The inboard lid of a wheel motor turns with the wheel round a fixed 17 mm axle. It also has to pass the parking brake's torque to the wheel.

Datum: the tyre's middle on the wheel axis; z points outboard.
- Hub: face at z = −20, bore 100 mm, outside 114 mm at this face and 118 mm at the outboard lip, six M3 threads on a 107 mm circle.
- Tyre, moulded on to the hub: it reaches past the hub's face to z = −23 and leaves a 119 mm opening there for the lid's flange.
- Bearing 6003 (35 mm outside, 10 wide) from z = −21 to −31.
- Encoder ring, 50 mm across, glued with its back at z = −21.
- Shaft seal 30 × 7 mm, from z = −33 to −40.
- Brake disc with a 42.2 mm hexagon hole, between z = −27 and −31; it must slide on along the axle. Torque 6 N m.
- The brake's body has a 49 mm bore and ends at z = −25; the beam behind it is at z = −43.
- Dust and splashes; 400 a year.

Bearing, seal, encoder and brake all want the same few centimetres of axle, so I nest them in one boss. The piece is turned from 6061 bar, then milled for the hexagon and drilled.

The brake's disc rides directly on the boss, which saves a separate driver. The hexagon is 42 mm across flats, and its corners are turned down to 47 mm, 1 mm clear of the brake's bore all round. It runs almost the boss's full length, so the disc slides on from the end, where a chamfer leads it in. Between a flat and the bearing seat, 3.5 mm of wall remains.

Inside, a 1 mm recess centres the encoder ring over the bearing. A web of about 1.5 mm separates bearing and seal. The flange is 3 mm thick, and a 99.95 mm spigot centres it in the hub; sealant goes on there. The boss stops 2.5 mm short of the beam.

CAD program (CadQuery, mm):

```python
"""Hub cover. Inboard lid of the hub, with the seats of the seal, the 6003 bearing and the encoder ring; it goes on with flange sealant"""

import math
import cadquery as cq

CLEAR = {3: 3.4, 4: 4.5, 5: 5.5, 6: 6.6}
TYRE_HALF = 23
HUB_D = 118
LIP_Z = 20
GLUE = 0.1
HUB_BORE = 100
HUB_ROOM = 92
HUB_PCD = 107
HUB_SCREWS = 6
LID_SPIGOT_Z, LID_BOSS_D, LID_BOSS_Z, LID_HEX, LID_HOLE, LID_RELIEF = -17, 47, -40.5, 42, 25, 29  # the hexagon drives the brake's disc
SEAL_D, SEAL_W, SEAL_Z = 30, 7, -40  # shaft seal 17 x 30 x 7
INNER_BEARING = (17, 22.8, 35, 10)
INNER_SHOULDER = -21
TIGHT = 0.02
RING_D = 50


def turned(profile):
    """A body of revolution about z from (diameter, z) corners."""
    return cq.Workplane("XZ").polyline([(d / 2, z) for d, z in profile]).close().revolve(360, (0, 0), (0, 1))


LID_SPIGOT, LID_SEAT_Z = HUB_BORE - 0.05, INNER_SHOULDER - INNER_BEARING[3]
LID_FACE = [(LID_HEX - 1, LID_BOSS_Z), (LID_BOSS_D, LID_BOSS_Z + 3), (LID_BOSS_D, -TYRE_HALF), (HUB_D - 1, -TYRE_HALF), (HUB_D, 0.5 - TYRE_HALF)]
LID_OUTSIDE = [(LID_SPIGOT - 1, LID_SPIGOT_Z), (LID_SPIGOT, LID_SPIGOT_Z - 0.5), (LID_SPIGOT, -LIP_Z), (HUB_D, -LIP_Z)]
LID_INSIDE = [(HUB_ROOM, LID_SPIGOT_Z), (HUB_ROOM, -LIP_Z), (RING_D + GLUE, -LIP_Z), (RING_D + GLUE, INNER_SHOULDER), (INNER_BEARING[2] + 1, INNER_SHOULDER),
              (INNER_BEARING[2] - TIGHT, INNER_SHOULDER - 0.5), (INNER_BEARING[2] - TIGHT, LID_SEAT_Z), (LID_RELIEF, LID_SEAT_Z), (LID_RELIEF, LID_SEAT_Z - 0.5), (LID_HOLE, LID_SEAT_Z - 0.5)]
SEAL_SEAT = [(SEAL_D + 0.6, LID_BOSS_Z), (SEAL_D, LID_BOSS_Z + 0.9), (SEAL_D, SEAL_Z + SEAL_W), (LID_HOLE, SEAL_Z + SEAL_W)]
LID_HEX_L = -TYRE_HALF - LID_BOSS_Z - 0.5

around_hex = (
    cq.Workplane("XY")
    .workplane(offset=LID_BOSS_Z)
    .circle(LID_BOSS_D)
    .polygon(6, LID_HEX / math.cos(math.pi / 6))
    .extrude(LID_HEX_L)
)

lid = (
    turned([*SEAL_SEAT[::-1], *LID_FACE, *LID_OUTSIDE[::-1], *LID_INSIDE])
    .cut(around_hex)
    .copyWorkplane(cq.Workplane("XY"))
    .polarArray(HUB_PCD / 2, 0, 360, HUB_SCREWS)
    .hole(CLEAR[3], 2 * TYRE_HALF)
)

result = lid
```
